- Backbone of a robot's horizontal arm, held at its motor end. 400 a year, for clean, dry rooms.
- Datum: mid-plane x = 0, free end y = 0, mounting face z = 0. The arm ends at y = 636; +x points up.
- Bracket under z = 0: 5 mm dowels at x = 0, y = 422 and 605; M5 screws at x = ±41, y = 422, 485 and 605. Each row of three enters one steel nut bar, 8 wide and 4 thick, slid in from the motor end.
- Two 12 mm rails on z = 20 at x = ±37; M3 screws every 40 mm from y = 24 to 464.
- Drive block on z = 20: M4 at x = ±37, y = 490 and 532; 4 mm dowels at x = ±36, y = 511. From y = 478 to 544 its housing hangs down to z = 7 within |x| < 22.
- End plates, 10 thick: M5 along y at x = ±31.5, z = 15; at the free end also 4 mm dowels at x = ±39.5, z = 14.5.
- The slider fills |x| < 21.5 down to z = 11, |x| < 51 above z = 40 and |x| < 55 above z = 61.
- Motor leads leave upward at y = 596.5, z = 38, through a 24 mm grommet.
- Junction box on top, x = 55: M3 at y = 485 and 618, z = 10, and at y = 552, z = 51. Earth screw M4 at x = 37, y = 558, z = 20.
- Load: 123 N downward at y = 69, about 150 mm out from the mounting face.

Everything except the ends follows one long section, so I extrude it in 6063-T6 and mill only the seats and the ends. It is an open channel, 110 wide and 60 high, with a 5 mm floor and 3 mm walls. The walls stand outside the slider's path.

Hollow ledges carry the rails at z = 20. A 2.5 mm shoulder beside each seat sets the rail straight. T-slots under the ledges take the steel nut bars for the bracket's screws, so no M5 thread is cut in aluminium there.

The load hangs 353 mm beyond the last bracket screws. Floor and walls alone give I ≈ 1.5 million mm⁴, so the arm bends 123 × 353³ / (3 × 69,000 × 1.5 million) = 0.02 mm. The open top is weak in twist, which has to be measured.

Both ends are notched 10 deep for the end plates. One bracket dowel enters a round hole, the other a slot 1 mm longer than wide.

The model, in build123d:

```python
"""Y frame."""

from dataclasses import dataclass, replace
from build123d import *

RIGHT = (1, 0, 0)
AFT = (0, 1, 0)
FORE = (0, -1, 0)
UP = (0, 0, 1)
DOWN = (0, 0, -1)
SIDES = (-1, 1)
HANGING = (Align.CENTER, Align.CENTER, Align.MAX)
PITCH = {2.5: 0.45, 3: 0.5, 4: 0.7, 5: 0.8, 6: 1}
CLEARANCE = {2.5: 2.9, 3: 3.4, 4: 4.5, 5: 5.5, 6: 6.6}
DOWEL = (4, 12)  # ISO 2338, where no other size is named
DOWEL_SLOT = 1  # one dowel of each pair enters a slot, this much longer than wide
LEAD_IN = 0.5
REAM_STOCK = 0.2


@dataclass(frozen=True)
class Guide:
    """A profile rail and its blocks, to catalogue sizes"""
    name: str
    rail: tuple  # width, height, hole pitch, screw, screw length, counterbore depth
    block: tuple  # width, height over the rail's seat, length, steel length, gap under it
    holes: tuple  # across, along, screw, thread depth
    grams: tuple  # a block, a metre of rail


@dataclass(frozen=True)
class BallNut:
    """A flanged ball nut and its screw, ordered to these sizes"""
    shaft: float
    lead: float
    body: tuple  # diameter, length
    flange: tuple  # diameter, across flats, thickness
    circle: float
    screw: float
    grams: float


@dataclass(frozen=True)
class Motor:
    """An AC servo with absolute encoder, to catalogue sizes"""
    name: str
    size: float
    case: float
    flange: float
    shaft: tuple  # diameter, length
    pilot: tuple  # diameter, height
    circle: float
    screw: float
    torque: float
    grams: float
    brake: float = 0


@dataclass(frozen=True)
class Module:
    """One linear axis. Heights count from the underside of its frame."""
    name: str
    length: float
    width: float
    wall: float
    wall_top: float
    cover_half: float
    land: float  # top of the cover at its edges
    crown: float  # and in its middle
    floor: float
    ledge: float  # inner face of the rail ledges
    seat: float  # the rails lie on this
    rail_x: float
    axis: float  # height of the screw
    slider: float
    table: float  # top of the slider's two ribs
    stroke: float
    posed: float  # the slider's tail end, as it stands
    guide: Guide
    nut: BallNut
    motor: Motor
    table_x: float
    table_y: tuple
    table_screw: float
    dowel: tuple
    side_slot: float = 0
    base_slot: tuple = ()  # place, opening, lip, nut width, nut height, whole depth
    cells: tuple = ()
    ear: tuple = ()  # thickness, screw, screw length
    plate_screw: tuple = ()  # the end plates' screws: place, height, size, length
    plate_dowel: tuple = ()  # place, height
    magnet: tuple = (6, 3)
    cover_flat: float = 5
    cover_rib: float = 2
    cap_bulge: float = 0

    @property
    def deck(self):
        """Top of the guide blocks."""
        return self.seat + self.guide.block[1]

    @property
    def shoulder(self):
        return self.rail_x + self.guide.rail[0] / 2

    @property
    def datum(self):
        """The inner side of the right guide blocks, which the slider's shoulder lies against."""
        return abs(self.rail_x - self.guide.block[0] / 2)

    @property
    def first(self):
        """The slider's tail end at the start of its stroke."""
        return END_PLATE + STOP_GAP + OVERTRAVEL

    @property
    def drive_at(self):
        return self.first + self.stroke + self.slider + OVERTRAVEL + STOP_GAP

    @property
    def drive_length(self):
        return MOTOR_TIP + self.motor.shaft[1]

    @property
    def drive_top(self):
        return self.axis + max(self.motor.size / 2, SLIDER_TOP + 1)

    @property
    def leads_at(self):
        """Where the motor's leads leave the module."""
        return self.drive_at + self.drive_length + self.motor.case


GUIDE_15 = Guide("linear guide MSB15S, four ball rows, C 10 kN in all four directions", (15, 12.5, 60, 4, 14, 5.3), (34, 24, 57, 40, 4.5), (26, 26, 4, 6), (150, 1200))
GUIDE_12 = Guide("linear guide HSR12R, four ball rows", (12, 11, 40, 3, 12, 4.5), (27, 20, 45, 30, 3), (15, 15, 4, 4.5), (80, 830))
GUIDE_WIDE = Guide("linear guide MGW12C", (24, 8.5, 40, 4, 10, 4.5), (40, 14, 46, 31, 3.5), (28, 15, 3, 3.6), (71, 1490))
NUT_15 = BallNut(15, 20, (28, 46), (46, 30, 8), 37, 4, 190)
NUT_12 = BallNut(12, 10, (24, 30), (40, 26, 8), 32, 3, 110)
MOTOR_200 = Motor("AC servo motor 200 V 200 W", 60, 53.5, 7, (11, 30), (50, 3), 70, 5, 0.637, 800)
MOTOR_100 = Motor("AC servo motor 200 V 100 W", 40, 52.5, 5, (8, 25), (30, 2.5), 46, 4, 0.318, 400)
MOTOR_BRAKED = replace(MOTOR_100, name="AC servo motor 200 V 100 W with 24 V brake", brake=40.5)
X = Module(
    "X", length=704, width=136, wall=3.5, wall_top=75, cover_half=52, land=81, crown=85.5, side_slot=23, cap_bulge=12,
    floor=6, ledge=32, seat=27, rail_x=42, axis=39, guide=GUIDE_15, nut=NUT_15, motor=MOTOR_200, ear=(12, 5, 20),
    base_slot=(54, 6.5, 3, 10.5, 3.6, 9), cells=((35, 45.5, 3.5, 12), (49.5, 60.5, 12.5, 24)), plate_screw=(37.5, 20.5, 6, 25), plate_dowel=(45.5, 16),
    slider=116, table=88, stroke=400, posed=423, table_x=59, table_y=(28.5, 109), table_screw=6, dowel=(6, 16), cover_flat=17, cover_rib=3)
Y = Module(
    "Y", length=636, width=110, wall=3, wall_top=60, cover_half=42, land=67, crown=71, side_slot=17, cap_bulge=12,
    floor=5, ledge=26, seat=20, rail_x=37, axis=29, guide=GUIDE_12, nut=NUT_15, motor=MOTOR_100, ear=(10, 4, 16),
    base_slot=(41, 5.5, 2.5, 8.5, 4.4, 9), cells=((28.5, 34, 3, 10),), plate_screw=(31.5, 15, 5, 25), plate_dowel=(39.5, 14.5),
    slider=92, table=76, stroke=350, posed=269, table_x=49, table_y=(7, 85), table_screw=5, dowel=(5, 12), cover_flat=9)
Z = Module(
    "Z", length=298, width=60, wall=3, wall_top=42, cover_half=21, land=52, crown=54, side_slot=18,
    floor=9.5, ledge=21, seat=7, rail_x=0, axis=35, guide=GUIDE_WIDE, nut=NUT_12, motor=MOTOR_BRAKED, magnet=(10, 5), cover_rib=3,
    slider=111, table=57, stroke=150, posed=41, table_x=26, table_y=(12, 99), table_screw=4, dowel=(3, 8))
END_PLATE = 10
PLATE_NOTCH = (5.5, 5.5)  # an end plate's place in the frame: metal left at each side, corner radius
SLIDER_NOTCH = (34, 8)  # each end of a slider: half width, depth. It sinks the nut's flange and takes the bumpers
BUFFER = (15, 18, 4, 8)  # the large bumpers, two at each end: diameter, length, stud, its length
STOP_GAP = BUFFER[1] - SLIDER_NOTCH[1]  # from the slider's end to the plate or the drive block, as the bumpers touch
OVERTRAVEL = 3
SHOULDER = 2.5  # height of the rails' reference edge
SIDE_SLOT = (3.3, 1.6, 6, 2.4)  # T-slot for DIN 562 M3 nuts: opening, lip, width, depth
SLIDER_TOP = 26  # over the screw
EAR_DOWEL_IN = 1  # a drive block's dowels stand this far inside the rails' lines
MOTOR_TIP = 41  # from the drive block's face
BASE_HOLES = (25, (60, 210, 360, 510))
BASE_DOWELS = (135, 435)
GROMMET = (24, 20, 28, 4.5)  # hole, bore, flange, grip
Y_GROMMET_UP = 38
FRAME_EARTH = 14  # the frame's earth screw, behind the motor's flange
Z_FOOT = 24
Z_TOP = Z_FOOT + Z.length  # where the bearing block begins
Z_PORTS = (25.5, (8, 30))  # screws in the frame's ends
Z_EARTH = 188
Y_TIP = 590
Y_BACK = 505
BRACKET_STRIPS = (-15, 105, 168)
BRACKET_DOWELS = BRACKET_STRIPS[::2]
ARM_BOX_SCREWS = ((-28, 495), (105, 495), (38, 454))  # two into the Y frame's ledge, one through its wall


@dataclass(frozen=True)
class Holes:
    """Like holes in one face. kind: through, clinch, stud, tap, tap through, ream, ream through, jig ream, slot, slot through, flat or seat."""
    name: str
    kind: str
    d: float
    depth: float
    spots: list
    out: tuple
    sink: tuple = None  # counterbore: diameter, depth
    pitch: float = 0
    way: tuple = None  # along a slot

    @property
    def lead(self):
        return self.pitch or PITCH[self.d]


def named(*groups):
    return {g.name: g for g in groups}


def hole_and_slot(name, kind, d, depth, spots, out):
    """For two dowels: a reamed hole places the piece, and a slot that points at that hole squares it."""
    first, second = spots
    way = tuple((Vector(second) - Vector(first)).normalized())
    return Holes(name, kind, d, depth, [first], out), Holes(name + " slot", kind.replace("ream", "slot"), d, depth, [second], out, way=way)


def oblong(width):
    with BuildSketch() as sketch:
        SlotCenterToCenter(DOWEL_SLOT, width)
    return sketch.sketch


def facing(point, out, side=None):
    """A place at point whose z looks along out."""
    return Location(Plane(origin=point, z_dir=out, x_dir=side or (AFT if abs(out[0]) > 0.9 else RIGHT)))


def drill(groups):
    """Cuts holes into the part being built. A thread stands at its major diameter, with the tap drill two pitches deeper."""
    for g in groups.values():
        if g.way:
            mouth = Plane(origin=g.spots[0], x_dir=g.way, z_dir=g.out)
            extrude(mouth * oblong(g.d), -g.depth, mode=Mode.SUBTRACT)
            extrude(mouth.offset(-LEAD_IN) * oblong(g.d), LEAD_IN, taper=-45, mode=Mode.SUBTRACT)
            continue
        with Locations(*[facing(p, g.out) for p in g.spots]):
            Cylinder(g.d / 2, g.depth, align=HANGING, mode=Mode.SUBTRACT)
            if g.kind == "tap":
                Cylinder((g.d - g.lead) / 2, g.depth + 2 * g.lead, align=HANGING, mode=Mode.SUBTRACT)
            if g.kind == "ream":
                Cylinder((g.d - REAM_STOCK) / 2, g.depth + 1, align=HANGING, mode=Mode.SUBTRACT)
            if g.kind == "jig ream":
                with Locations((0, 0, -g.depth)):
                    Cone(0, (g.d - REAM_STOCK) / 2, 0.3 * (g.d - REAM_STOCK), align=HANGING, mode=Mode.SUBTRACT)
            if g.kind == "seat" or "ream" in g.kind:
                Cone(g.d / 2, g.d / 2 + LEAD_IN, LEAD_IN, align=HANGING, mode=Mode.SUBTRACT)
            if g.sink:
                Cylinder(g.sink[0] / 2, g.sink[1], align=HANGING, mode=Mode.SUBTRACT)


def figure(points):
    """A sketch through corners (x, y) or (x, y, radius)."""
    if sum(a[0] * b[1] - b[0] * a[1] for a, b in zip(points, [*points[1:], points[0]])) < 0:
        points = points[::-1]
    with BuildSketch() as sketch:
        Polygon(*[p[:2] for p in points], align=None)
        for x, y, radius in (p for p in points if len(p) == 3):
            fillet(sketch.vertices().sort_by_distance((x, y, 0))[0], radius)
    return sketch.sketch


def halves(right, left):
    """A sketch from the corners of two halves, each listed as a right half, from the bottom to the top."""
    return figure([*right, *[(-p[0], *p[1:]) for p in reversed(left) if p[0]]])


def symmetric(half):
    return halves(half, half)


def window(x0, x1, y0, y1, radius=0, mode=Mode.ADD):
    """A rectangle between two corners, in the sketch being built."""
    with Locations(((x0 + x1) / 2, (y0 + y1) / 2)):
        if radius:
            RectangleRounded(abs(x1 - x0), abs(y1 - y0), radius, mode=mode)
        else:
            Rectangle(abs(x1 - x0), abs(y1 - y0), mode=mode)


def panel(x0, x1, y0, y1, radius=0):
    with BuildSketch() as sketch:
        window(x0, x1, y0, y1, radius)
    return sketch.sketch


def along(section, start, end, taper=0, mode=Mode.ADD):
    """Extrudes a section of a module from y = start to y = end."""
    extrude(Plane.XZ.offset(-start) * section, abs(end - start), dir=AFT if end > start else FORE, taper=taper, mode=mode)


def rising(section, start, end, taper=0, mode=Mode.ADD):
    """Extrudes a plan from z = start to z = end."""
    extrude(Plane.XY.offset(start) * section, abs(end - start), dir=UP if end > start else DOWN, taper=taper, mode=mode)


def rail_span(m):
    return (Z_FOOT + 1, Z_TOP - 1) if m is Z else (END_PLATE + 2, m.drive_at - 2)


def rail_pattern(m):
    """A rail's screws, from its tail end."""
    start, end = rail_span(m)
    pitch = m.guide.rail[2]
    gaps = int((end - start - 20) // pitch)
    return [(end - start - gaps * pitch) / 2 + k * pitch for k in range(gaps + 1)]


def rail_lines(m):
    return sorted({s * m.rail_x for s in SIDES})


def ear_pattern(m):
    return [(x, y) for x in rail_lines(m) for y in (12, m.drive_length - 12)]


def ear_dowels(m):
    return [(s * (m.rail_x - EAR_DOWEL_IN), m.drive_length / 2) for s in SIDES]


def pair(x, z, y):
    """Two places in a module's section, left and right."""
    return [(s * x, y, z) for s in SIDES]


def earth_spot(m):
    """Where a frame has its own earth screw."""
    return (Z.width / 2, Z_EARTH, Z_PORTS[1][1]) if m is Z else (m.rail_x, m.drive_at + m.drive_length + FRAME_EARTH, m.seat)


def frame_section(m, stock=0):
    """An open channel with two hollow rail ledges, and T-slots in its base and its sides."""
    half, inner, edge = m.width / 2, m.width / 2 - m.wall, m.seat + SHOULDER
    place, opening, lip, nut_width, nut_height, depth = m.base_slot
    outline = symmetric([(half, 0, 1), (half, m.wall_top, 1.5), (inner, m.wall_top, 0.8), (inner, edge, 1), (m.shoulder - stock, edge),
                         (m.shoulder - stock, m.seat + stock), (m.ledge, m.seat + stock), (m.ledge, m.floor, 2)])
    with BuildSketch() as sketch:
        add(outline)
        for s in SIDES:
            window(s * (place - opening / 2), s * (place + opening / 2), 0, depth, mode=Mode.SUBTRACT)
            window(s * (place - nut_width / 2), s * (place + nut_width / 2), lip, lip + nut_height, 0.4, Mode.SUBTRACT)
            mouth, skin, wide, deep = SIDE_SLOT
            window(s * half, s * (half - skin), m.side_slot - mouth / 2, m.side_slot + mouth / 2, mode=Mode.SUBTRACT)
            window(s * (half - skin), s * (half - skin - deep), m.side_slot - wide / 2, m.side_slot + wide / 2, 0.4, Mode.SUBTRACT)
            for x0, x1, z0, z1 in m.cells:
                window(s * x0, s * x1, z0, z1, 1.5, Mode.SUBTRACT)
    return sketch.sketch


def frame_holes(m):
    _, height, _, screw, length, sunk = m.guide.rail
    thickness, ear_screw, ear_length = m.ear
    x, z, plate_screw, plate_length = m.plate_screw
    box = [(m.width / 2, Y_TIP - x, Y_BACK - y) for x, y in ARM_BOX_SCREWS]
    own = [Holes("bench bolts", "through", CLEARANCE[6], m.floor, [(s * BASE_HOLES[0], y, m.floor) for s in SIDES for y in BASE_HOLES[1]], UP),
           Holes("bench dowels", "ream through", 5, m.floor, [(0, y, m.floor) for y in BASE_DOWELS], UP)] if m is X else [
           *hole_and_slot("bracket dowel", "ream through", m.dowel[0], m.floor, [(0, Y_TIP - x, 0) for x in BRACKET_DOWELS], DOWN),
           Holes("arm box", "tap", 3, 7.3, box[:2], RIGHT), Holes("arm box, front", "tap through", 3, m.wall, box[2:], RIGHT),
           Holes("motor leads", "through", GROMMET[0], m.wall, [(m.width / 2, m.leads_at, Y_GROMMET_UP)], RIGHT)]
    return named(
        Holes("rails", "tap", screw, length - height + sunk + 1.2, [(x, rail_span(m)[0] + y, m.seat) for x in rail_lines(m) for y in rail_pattern(m)], UP),
        Holes("drive block", "tap", ear_screw, ear_length - thickness + 1.5, [(x, m.drive_at + y, m.seat) for x, y in ear_pattern(m)], UP),
        *hole_and_slot("drive dowel", "ream", DOWEL[0], DOWEL[1] / 2 + 0.5, [(x, m.drive_at + y, m.seat) for x, y in ear_dowels(m)], UP),
        Holes("tail plate", "tap", plate_screw, plate_length - END_PLATE + 1.5, pair(x, z, END_PLATE), FORE),
        Holes("tail dowels", "jig ream", DOWEL[0], DOWEL[1] / 2 + 1, pair(*m.plate_dowel, END_PLATE), FORE),
        Holes("motor end plate", "tap", plate_screw, plate_length - END_PLATE + 1.5, pair(x, z, m.length - END_PLATE), AFT),
        Holes("earth", "tap", 4, 7.8, [earth_spot(m)], UP),
        *own)


m = Y

half, radius = m.width / 2 - PLATE_NOTCH[0], PLATE_NOTCH[1]
with BuildPart() as part:
    along(frame_section(m), 0, m.length)
    for y in (0, m.length):
        rising(panel(-half, half, y - END_PLATE, y + END_PLATE, radius), 0, m.wall_top, mode=Mode.SUBTRACT)
    drill(frame_holes(m))

result = part.part
```
